- Housing of a three-jaw pneumatic gripper: cylinder, jaw guides and mount. Heights from the mounting face.
- Jaws at 30°, 150°, 270°: T-feet 17.8 × 8.98, necks 9.98, soles at 37.5; 6 mm radial stroke.
- Plunger: 13.95 stem, 13 core; three 7.6 wide arms to radius 15.5, lowest at 34, entering from above.
- 50 mm piston works from 9.5 to 23.9; its 40 mm carrier, with a cup 23 wide and 5.1 deep in its top, stops at 30.5.
- End plug 50.9, stepped down to 46 above 8.5, flange 51.85, from 4 to 9.5, on a 52 × 2 bore circlip.
- Lid 39.6 × 2, flush at 52; three M3 screws, 31 circle.
- Host: 52 spigot, 1.5 high; 62 circle with M5 screws from above (90°, 210°, 330°) or behind, and a 4 mm pin at 187.5°; two M5 fittings; four switches 6.4 × 4, neck 5.
- 0.7 MPa; 16.8 N·m tilts each jaw.
- 1,500 a year; low cost.

At 1,500 a year an extrusion die pays for the four undercut switch grooves, so the blank is 6061-T6 profile, sawn, turned and milled. Hard anodising makes the jaw slots and the 14 mm stem bore into bearing surfaces, without liners. The slots are cut 18.2 × 9.05 with a 10.05 neck, to leave room for the coat.

A dividing wall separates the cylinder from the jaws. A 22 mm boss below it holds the stem seal and lengthens the guide. Pockets 4 mm deep in the slot floors take the plunger's arms and store grease; 3 mm of wall remains under them.

The lower end steps from 52 to 51 to 50 mm through 20° cones, so seals enter without meeting an edge. The lower port opens into the 51 mm seat, clear of the piston seal.

The through holes lie between the jaws and the base threads under them. The barrel is 70 mm across and the jaw end 75 mm.

CAD program (CadQuery, mm):

```python
"""Body."""

import math
import cadquery as cq

JAW_ANGLES = (270, 30, 150)
BOLT_ANGLES = tuple((a + 60) % 360 for a in JAW_ANGLES)  # mounting bolts and cover screws lie between the jaws
PORT_SIDE = BOLT_ANGLES[2]  # the sector with the air ports; the other two carry the switch grooves
EDGE = 0.3  # broken edges and small lead-ins
LEAD = 0.5  # lead-in of bores, spigots and guides
DRILL_POINT = 140
M3 = (3, 0.5)
M5 = (5, 0.8)
M5_RUN_OUT = 1.5  # a blind M5 is tapped so far past its full thread, for the tap's lead, and drilled as far again
BODY_D, BODY_H = 70, 52
HEAD_D, HEAD_Z, CONE_Z = 75, 35.5, 33
RIM_CHAMFER = 1.4
BOLT_CIRCLE, BOLT_HOLE_D = 62, 5.5  # ISO 273 clearance for M5
POCKET_W, POCKET_DEPTH = 9.5, 12  # takes an ISO 4762 M5 head
SWITCH_SPREAD = 22  # degrees to each side of a mounting bolt
SWITCH_ANGLES = tuple(a + side * SWITCH_SPREAD for a in BOLT_ANGLES[:2] for side in (-1, 1))
SWITCH_FLOOR_R, SWITCH_W, SWITCH_H, SWITCH_MOUTH = 28.3, 6.4, 4, 5
SWITCH_CORNER = 0.3  # the extrusion die's radius
PORT_SPREAD = 20
PORTS = {"open": (PORT_SIDE + PORT_SPREAD, 9), "close": (PORT_SIDE - PORT_SPREAD, 29)}  # angle, height; M5 to ISO 16030
PORT_FACE_D, PORT_FACE_R = 10.5, 34.5
PORT_FULL_THREAD, PORT_ORIFICE_D = 4.5, 1.5  # takes a fitting's 4 mm stud
PORT_THREAD, PORT_DRILL = PORT_FULL_THREAD + M5_RUN_OUT, PORT_FULL_THREAD + 2 * M5_RUN_OUT
FLAT_ANGLE, FLAT_R, FLAT_H = PORT_SIDE - 180, 34.4, 29.5
BASE_FULL_THREAD = 10  # a mounting screw may go in so far
BASE_THREAD, BASE_DRILL = BASE_FULL_THREAD + M5_RUN_OUT, BASE_FULL_THREAD + 2 * M5_RUN_OUT
PIN_ANGLE, PIN_D, PIN_DEPTH = PORT_SIDE - 22.5, 4, 4  # 4 H9 for an ISO 2338 pin
PIN_SLOT_L = 5  # opposite the pin hole
SPIGOT_D, SPIGOT_DEPTH = 52, 2  # 52 H9 centring recess
BORE_D = 50
SEAT_D, SEAT_Z, SEAT_TOP_Z = 51, 4.5, 10  # the end cover's seat takes the opening port, so the quad ring passes that hole unsqueezed
SEAL_SLOPE = math.tan(math.radians(20))  # two cones, with no ledge, lead the seals from the recess to the seat and on into the bore
BOSS_D, BOSS_Z = 22, 25.8  # holds the stem seal and lengthens the stem's guide
ROOF_D, ROOF_Z = 49, 30.5  # underside of the dividing wall
STEM_BORE_D = 14  # H8 once coated; it guides the stem from the boss up to the jaws' floor, at the top on three pads between the arms
STEM_GROOVE_D, STEM_GROOVE_Z, STEM_GROOVE_W = 17.3, 27.3, 2.6  # squeezes its 2 mm cord by 16%
SLOT_Z, SLOT_W, SLOT_H, SLOT_NECK = 37.5, 18.2, 9.05, 10.05  # with room for the hard anodising
WELL_D = STEM_BORE_D + 2 * LEAD  # lets the plunger in
ARM_POCKET_W, ARM_POCKET_R, ARM_POCKET_Z = 9, 16, 33.5  # to the centre of its round end; it holds the grease that the plunger's arm dips into
RECESS_D = 40
CLIP_GROOVE_D, CLIP_GROOVE_W = 55, 2.15  # 2 from the mouth, under the standard's 4.5: 1.4 kN shears that lip with 4 MPa
COVER_T = 2
COVER_Z = BODY_H - COVER_T
SCREW_CIRCLE = 31
SCREW_THREAD, SCREW_DRILL = 7, 8.5


def polar(radius, angle, z=0):
    return cq.Vector(radius * math.cos(math.radians(angle)), radius * math.sin(math.radians(angle)), z)


def around(angles, radius=0, z=0):
    """Places about the axis, each with its x pointing outward."""
    return [cq.Location(polar(radius, a, z), cq.Vector(0, 0, 1), a) for a in angles]


def cut_at(body, tool, places):
    """The body with the tool cut from it at each place."""
    for place in places:
        body = body.cut(cq.Workplane(obj=tool.val().moved(place)))
    return body


def half_section(points):
    """The outline that a turned piece is revolved from; points are (radius, z)."""
    return cq.Workplane("XZ").polyline(points).close()


def point_length(d):
    return d / 2 / math.tan(math.radians(DRILL_POINT / 2))


def tapped_hole(thread, depth, drilled):
    """A countersunk blind thread, from z = 0 downward."""
    r, core = thread[0] / 2, (thread[0] - thread[1]) / 2
    return half_section([(0, 0), (r + EDGE, 0), (r, -EDGE), (r, -depth), (core, -depth), (core, -drilled), (0, -drilled - point_length(2 * core))]).revolve(360, (0, 0, 0), (0, 1, 0))


BODY_OUTSIDE = [(BODY_D / 2 - LEAD, 0), (BODY_D / 2, LEAD), (BODY_D / 2, CONE_Z), (HEAD_D / 2, HEAD_Z), (HEAD_D / 2, BODY_H - RIM_CHAMFER), (HEAD_D / 2 - RIM_CHAMFER, BODY_H)]
BODY_WELL = [(RECESS_D / 2 + EDGE, BODY_H), (RECESS_D / 2, BODY_H - EDGE), (RECESS_D / 2, COVER_Z), (WELL_D / 2, COVER_Z), (WELL_D / 2, SLOT_Z), (STEM_BORE_D / 2, SLOT_Z - LEAD)]
BODY_RECESS = [(SPIGOT_D / 2 + EDGE, 0), (SPIGOT_D / 2, EDGE), (SPIGOT_D / 2, SEAT_Z)]
BODY_CYLINDER = [(SEAT_D / 2, SEAT_Z + (SPIGOT_D - SEAT_D) / 2 / SEAL_SLOPE), (SEAT_D / 2, SEAT_TOP_Z), (BORE_D / 2, SEAT_TOP_Z + (SEAT_D - BORE_D) / 2 / SEAL_SLOPE), (BORE_D / 2, BOSS_Z)]
BODY_BORE = [*BODY_RECESS, *BODY_CYLINDER, (STEM_BORE_D / 2 + EDGE, BOSS_Z), (STEM_BORE_D / 2, BOSS_Z + EDGE)]


def ring_groove(outer_d, inner_d, z, width):
    return half_section([(inner_d / 2, z), (outer_d / 2, z), (outer_d / 2, z + width), (inner_d / 2, z + width)]).revolve(360, (0, 0, 0), (0, 1, 0))


def switch_groove():
    """One groove, along +x; the mouth runs out past the extrusion's rim."""
    shoulder, mouth = SWITCH_FLOOR_R + SWITCH_H, SWITCH_FLOOR_R + HEAD_D / 4
    outline = both_sides([(SWITCH_FLOOR_R, SWITCH_W / 2), (shoulder, SWITCH_W / 2), (shoulder, SWITCH_MOUTH / 2), (mouth, SWITCH_MOUTH / 2)])
    return cq.Workplane().polyline(outline).close().extrude(BODY_H).edges("|Z and (not >X)").fillet(SWITCH_CORNER)


def both_sides(points):
    """An outline from the half of it that lies on one side of the x axis."""
    return [*[(x, -y) for x, y in points], *points[::-1]]


def rim_at(y):
    """How far out a wall that stands y off a jaw's middle meets the rim."""
    return math.sqrt((HEAD_D / 2) ** 2 - y**2)


def jaw_guide():
    """One T-slot, along +x from the axis, with a lead-in all round its mouth."""
    rim, flare = HEAD_D / 2, 4 * LEAD
    foot, neck = [both_sides([(0, y), (rim_at(y) - LEAD, y), (rim_at(y) - LEAD + flare, y + flare)]) for y in (SLOT_W / 2, SLOT_NECK / 2)]
    mouth = half_section([(0, 0), (rim - LEAD, 0), (rim - LEAD + flare, -flare), (rim - LEAD + flare, SLOT_H + flare), (rim - LEAD, SLOT_H), (0, SLOT_H)]).revolve(360, (0, 0, 0), (0, 1, 0))
    # the lips are chamfered to clear what the grinding wheel leaves in the root of the jaw's neck
    lips = (
        cq.Workplane("YZ")
        .polyline([(-SLOT_NECK / 2 - EDGE, SLOT_H), (SLOT_NECK / 2 + EDGE, SLOT_H), (SLOT_NECK / 2, SLOT_H + EDGE), (-SLOT_NECK / 2, SLOT_H + EDGE)])
        .close()
        .extrude(rim)
    )
    return (
        cq.Workplane(origin=(0, 0, -flare))
        .polyline(foot)
        .close()
        .extrude(SLOT_H + 2 * flare)
        .intersect(mouth)
        .union(cq.Workplane().polyline(neck).close().extrude(BODY_H - SLOT_Z))
        .union(lips)
    )


base_thread = tapped_hole(M5, BASE_THREAD, BASE_DRILL)
screw_thread = tapped_hole(M3, SCREW_THREAD, SCREW_DRILL)
port_thread = tapped_hole(M5, PORT_THREAD, PORT_DRILL)
groove, guide = switch_groove(), jaw_guide()

body = (
    half_section(BODY_OUTSIDE + BODY_WELL + BODY_BORE[::-1])
    .revolve(360, (0, 0, 0), (0, 1, 0))
    .cut(ring_groove(CLIP_GROOVE_D, BORE_D, SPIGOT_DEPTH, CLIP_GROOVE_W))
    .cut(ring_groove(STEM_GROOVE_D, 0, STEM_GROOVE_Z, STEM_GROOVE_W))
    .cut(ring_groove(ROOF_D, BOSS_D, BOSS_Z, ROOF_Z - BOSS_Z))
)

# flat on the barrel, with a 45 degree run-out
flat = (
    cq.Workplane("XZ")
    .polyline([(FLAT_R, 0), (BODY_D / 2 + 1, 0), (BODY_D / 2 + 1, FLAT_H + BODY_D / 2 + 1 - FLAT_R), (FLAT_R, FLAT_H)])
    .close()
    .extrude(BODY_D / 4, both=True)
)
body = cut_at(body, flat, around([FLAT_ANGLE]))

# switch grooves
body = cut_at(body, groove, around(SWITCH_ANGLES))

# jaw guides, and the pockets that the plunger's arms sink into
body = cut_at(body, guide, around(JAW_ANGLES, z=SLOT_Z))
arm_pocket = cq.Workplane().center(ARM_POCKET_R / 2, 0).slot2D(ARM_POCKET_R + ARM_POCKET_W, ARM_POCKET_W).extrude(SLOT_Z - ARM_POCKET_Z)
body = cut_at(body, arm_pocket, around(JAW_ANGLES, z=ARM_POCKET_Z))

# mounting bolts
bolt_pocket = (
    cq.Workplane()
    .circle(POCKET_W / 2)
    .extrude(POCKET_DEPTH)
    .union(cq.Workplane().box(POCKET_W, POCKET_W, POCKET_DEPTH, centered=(False, True, False)))
)
body = cut_at(body, bolt_pocket, around(BOLT_ANGLES, BOLT_CIRCLE / 2, BODY_H - POCKET_DEPTH))
body = (
    body.copyWorkplane(cq.Workplane(origin=(0, 0, BODY_H - POCKET_DEPTH)))
    .polarArray(BOLT_CIRCLE / 2, BOLT_ANGLES[0], 360, len(BOLT_ANGLES))
    .cskHole(BOLT_HOLE_D, BOLT_HOLE_D + 2 * LEAD, 90)
)
body = cut_at(body, screw_thread, around(BOLT_ANGLES, SCREW_CIRCLE / 2, COVER_Z))

# mounting face
body = cut_at(body, base_thread.rotate((0, 0, 0), (1, 0, 0), 180), around(JAW_ANGLES, BOLT_CIRCLE / 2))
body = cut_at(body, cq.Workplane().circle(PIN_D / 2).extrude(PIN_DEPTH), around([PIN_ANGLE], BOLT_CIRCLE / 2))
body = cut_at(body, cq.Workplane().slot2D(PIN_SLOT_L, PIN_D).extrude(PIN_DEPTH), around([PIN_ANGLE + 180], BOLT_CIRCLE / 2))
reach = cq.Vector(PIN_SLOT_L / 2 + LEAD, PIN_SLOT_L / 2 + LEAD, LEAD)
pin_mouth, slot_mouth = [
    cq.selectors.BoxSelector((p - reach).toTuple(), (p + reach).toTuple(), boundingbox=True)
    for p in (polar(BOLT_CIRCLE / 2, PIN_ANGLE), polar(BOLT_CIRCLE / 2, PIN_ANGLE + 180))
]
body = body.edges(pin_mouth + slot_mouth).chamfer(EDGE)

# air ports
port = (
    port_thread
    .union(cq.Workplane().circle(PORT_FACE_D / 2).extrude(PORT_FACE_D))
    .union(cq.Workplane().circle(PORT_ORIFICE_D / 2).extrude(-(PORT_FACE_R - ROOF_D / 2 + 1)))
    .rotate((0, 0, 0), (0, 1, 0), 90)
)
for angle, z in PORTS.values():
    body = cut_at(body, port, around([angle], PORT_FACE_R, z))

result = body
```
